Design the shaft of a small hub motor. Measured from the rear face of the rear bearing, two 5 mm bore bearings sit at 0–4 and 7.5–11.5 mm with a loose spacer between them, and all must slide on by hand. In front, a rotor cap has a 5.5 mm reamed bore from 11.5 to 16.5 mm and then a 6.7 mm counterbore, 1 mm deep; the shaft is fitted from that side and stays fixed in it. At the rear a screwed holder bears on the bearing's inner ring at 0. It has a 3.37 mm pilot reaching 1.7 mm in and an M3 thread from 2.7 to 6.5 mm, and pulls with about 500 N. It also carries a sensor magnet, whose field must stay undisturbed. A pull on the wheel bends the shaft by 1,265 N mm at the front bearing. Yearly need: 5,000.

Bending at the front bearing settles the material. A solid 5 mm section sees 1,265/12.2 = 104 MPa, so cold-drawn 303 with 400 MPa proof stress has ample margin, and a nearly non-magnetic bar leaves the sensor's field almost alone. It is turned, then ground on journal and press seat.

The journal is 4.995 mm, so the rings slide on without losing their play. It passes freely through the cap's 5.5 mm bore, and only the 5.52 mm seat behind the head presses. A 6.5 mm head carries the holder's pull on the counterbore.

The rear end stops 0.5 mm inside the bearing, which makes the holder bear on the ring and not on the shaft. A 3.4 mm mouth, 1.7 mm deep, centres the holder's pilot. The M3 thread runs to 7.2 mm from the end and the drill to 8.2 mm; its point stops just short of the front bearing's centre, where bending peaks.

The part in CadQuery (millimetres):

```python
"""Shaft."""

import math
import cadquery as cq

LEAD_IN, EDGE_BREAK = 0.3, 0.2  # chamfers: on the rear end, press seat and head; on the edge of the mouth
MOTOR_L = 15
PILOT_H = 2.5
BEARING_BORE = 5
JOURNAL_D = BEARING_BORE - 0.005  # g5: the rings slide on by hand and keep their radial play
CAP_FLOOR_Z = 12
CAP_BORE, SHAFT_PRESS = 5.5, 0.02  # reamed H6; the ground journal passes through it freely
SHAFT_HEAD_D = 6.5
SHAFT_HEAD_H = 1
SHAFT_END_Z = 0.5  # the shaft ends inside the rear inner ring, so that the holder bears on the ring
MOUTH_D = 3.4
MOUTH_DEPTH = 1.7
SHAFT_TAP_DEPTH, SHAFT_DRILL_DEPTH, DRILL_POINT = 7.2, 8.2, 140
SHAFT_TOP = MOTOR_L + PILOT_H
STEM_D = 3
STEM_PITCH = 0.5

journal, seat, head_z = JOURNAL_D / 2, (CAP_BORE + SHAFT_PRESS) / 2, SHAFT_TOP - SHAFT_HEAD_H
core = (STEM_D - STEM_PITCH) / 2

bore = (
    cq.Workplane("XZ", origin=(0, 0, SHAFT_END_Z))
    .polyline([(0, 0), (MOUTH_D / 2, 0), (MOUTH_D / 2, MOUTH_DEPTH), (STEM_D / 2, MOUTH_DEPTH),
               (STEM_D / 2, SHAFT_TAP_DEPTH), (core, SHAFT_TAP_DEPTH), (core, SHAFT_DRILL_DEPTH),
               (0, SHAFT_DRILL_DEPTH + core / math.tan(math.radians(DRILL_POINT / 2)))])
    .close()
    .revolve(360, (0, 0), (0, 1))
)

shaft = (
    cq.Workplane("XZ")
    .polyline([(0, SHAFT_END_Z), (journal, SHAFT_END_Z), (journal, CAP_FLOOR_Z), (seat, CAP_FLOOR_Z + LEAD_IN), (seat, head_z),
               (SHAFT_HEAD_D / 2, head_z), (SHAFT_HEAD_D / 2, SHAFT_TOP), (0, SHAFT_TOP)])
    .close()
    .revolve(360, (0, 0), (0, 1))
    .faces("<Z or >Z").edges().chamfer(LEAD_IN)
    .cut(bore)
    .faces("<Z").edges(cq.selectors.RadiusNthSelector(0)).chamfer(EDGE_BREAK)
)

result = shaft
```
